This is the left front leg and visible corner of a white nursery dresser, 835 mm tall, with the top's moulding resting on it. Measure from the foot of its inner edge, on its rear face. An 18 mm side frame butts on the rear face from 80 mm up, its middle 29 mm outboard, with 8 mm dowels at heights 90, 108, 807 and 825. Three slide battens meet the same face 9.5 mm outboard, with 8 mm dowels at 188/210, 422/444 and 656/678. Four cross rails butt on the inner edge, 12 mm forward: connector bolts (5 mm pilots, 12 deep) at 100, 343, 577 and 807, and an 8 mm dowel 19 mm above each. Drawer fronts close 22.5 mm forward, and the top overhangs to 93 mm outboard. The post carries about 540 N when a child climbs a drawer. 20,000 are needed a year.

All the joints lie on the rear face and the inner edge, so those stay flat and straight, and the outer edge is free for the shape. I use 22 mm pine with the grain upright; it ends 0.5 mm short of the drawer fronts, and the 13 mm dowel bores leave 9 mm of wood behind them.

The outline is routed as tangent arcs: 46 mm wide at the foot, 80 at a height of 245, back to 46 at 660, and 75 at the head. Even at 46 mm the post covers the side frame, whose outer face is 38 mm out.

At the upper waist, less a dowel bore, 540 N gives 540 / 908 = 0.6 MPa. The load enters 11 mm off the post's middle, which adds about 1.6 MPa, so strength does not set the width.

The long edges are rounded to 3 mm to hold paint and spare small hands, and the foot's corners to 4 mm. The top end stays square under the moulding.

The model, in FreeCAD:

```python
"""Left front post. side: -1 left, 1 right; end: -1 front, 1 rear. The origin is the foot of the inner edge, on the inner face."""

import FreeCAD as App
import Part
from FreeCAD import Vector

BOARD = 18
EDGE_R = 3
HALF, FACE = 388, 228  # centre to the posts' inner edges and outer faces
POST_T, POST_H, FOOT_R = 22, 835, 4
WAIST, BULGE, HEAD = 46, 80, 75
POST_OGEES = [((WAIST, 30), (BULGE, 245), 0.29), ((BULGE, 245), (WAIST, 660), 0.22), ((WAIST, 710), (HEAD, 798), 0.84)]
INSIDE = FACE - POST_T
FRAME_X = 417
FRAME_Z = 80
FRAME_IN = FRAME_X - BOARD / 2
FRAME_DOWELS = (10, 28)  # from a rail's outer edge
FRAME_DOWEL_Z = [FRAME_Z + z for z in FRAME_DOWELS] + [POST_H - z for z in FRAME_DOWELS]
DRAWER_PITCH = 234
DRAWER_Z = [DRAWER_PITCH * n for n in (1, 2, 3)]
SLIDE_Z = -35
BATTEN_X = 387
BATTEN_DOWELS = (-11, 11)
BATTEN_DOWEL_Z = [z + SLIDE_Z + up for z in DRAWER_Z for up in BATTEN_DOWELS]
BATTEN_T = FRAME_IN - BATTEN_X
FRONT_RAIL_H = 40
FRONT_RAIL_Z = [z + DRAWER_PITCH / 2 for z in DRAWER_Z[:2]] + [POST_H - FRONT_RAIL_H / 2]
APRON_H = 56
APRON_Z = FRAME_Z + APRON_H / 2
RAIL_Y = FACE - BOARD  # inner faces of the cross rails
RAIL_CAM_Z, RAIL_DOWEL_Z = -8, 11  # from a rail's middle
CAM_AXIS = 8
CAM_PILOT = 5
CAM_PILOT_DEEP = 12
DOWEL_D = 8
DOWEL_IN = 12

side = -1
end = -1


def bore(d, depth, points, direction):
    return [Part.makeCylinder(d / 2, depth, point, direction) for point in points]


def at(x, z):
    return Vector(side * x, 0, z)


def line(start, stop):
    return Part.LineSegment(at(*start), at(*stop)).toShape()


def arc(upright, other):
    """An arc between two points, vertical at the first."""
    chord = other - upright
    radius = chord.Length ** 2 / (2 * chord.x)
    centre = upright + Vector(radius, 0, 0)
    outward = (upright + other) * 0.5 - centre
    outward.normalize()
    return Part.Arc(upright, centre + outward * abs(radius), other).toShape()


def ogee(start, stop, turn):
    """Two tangent arcs that leave start and reach stop vertically."""
    middle = at(*[a + (b - a) * turn for a, b in zip(start, stop)])
    return [arc(at(*start), middle), arc(at(*stop), middle)]


outline = [line((0, 0), (WAIST, 0)), line((WAIST, 0), POST_OGEES[0][0])]
outline += ogee(*POST_OGEES[0])
outline += ogee(*POST_OGEES[1])
outline.append(line(POST_OGEES[1][1], POST_OGEES[2][0]))
outline += ogee(*POST_OGEES[2])
outline += [
    line(POST_OGEES[2][1], (HEAD, POST_H)),
    line((HEAD, POST_H), (0, POST_H)),
    line((0, POST_H), (0, 0)),
]

post = Part.Face(Part.Wire(outline)).extrude(Vector(0, end * POST_T, 0))
foot = [e for e in post.Edges if e.BoundBox.ZMax < 0.1 and e.BoundBox.YLength > 1]
post = post.makeFillet(FOOT_R, foot)
rims = [e for e in post.Edges if e.BoundBox.YLength < 0.1 and e.BoundBox.ZMin < POST_H - 0.1]
post = post.makeFillet(EDGE_R, rims)

frame_dowels = [at(FRAME_X - HALF, z) for z in FRAME_DOWEL_Z]
batten_dowels = [at(BATTEN_X + BATTEN_T / 2 - HALF, z) for z in BATTEN_DOWEL_Z]
holes = bore(DOWEL_D, DOWEL_IN + 1, frame_dowels + batten_dowels, Vector(0, end, 0))

rails, y = [APRON_Z, *FRONT_RAIL_Z], end * (RAIL_Y + CAM_AXIS - INSIDE)
holes += bore(CAM_PILOT, CAM_PILOT_DEEP, [Vector(0, y, z + RAIL_CAM_Z) for z in rails], Vector(side, 0, 0))
holes += bore(DOWEL_D, DOWEL_IN + 1, [Vector(0, y, z + RAIL_DOWEL_Z) for z in rails], Vector(side, 0, 0))

result = post.cut(holes)
Part.show(result)
```
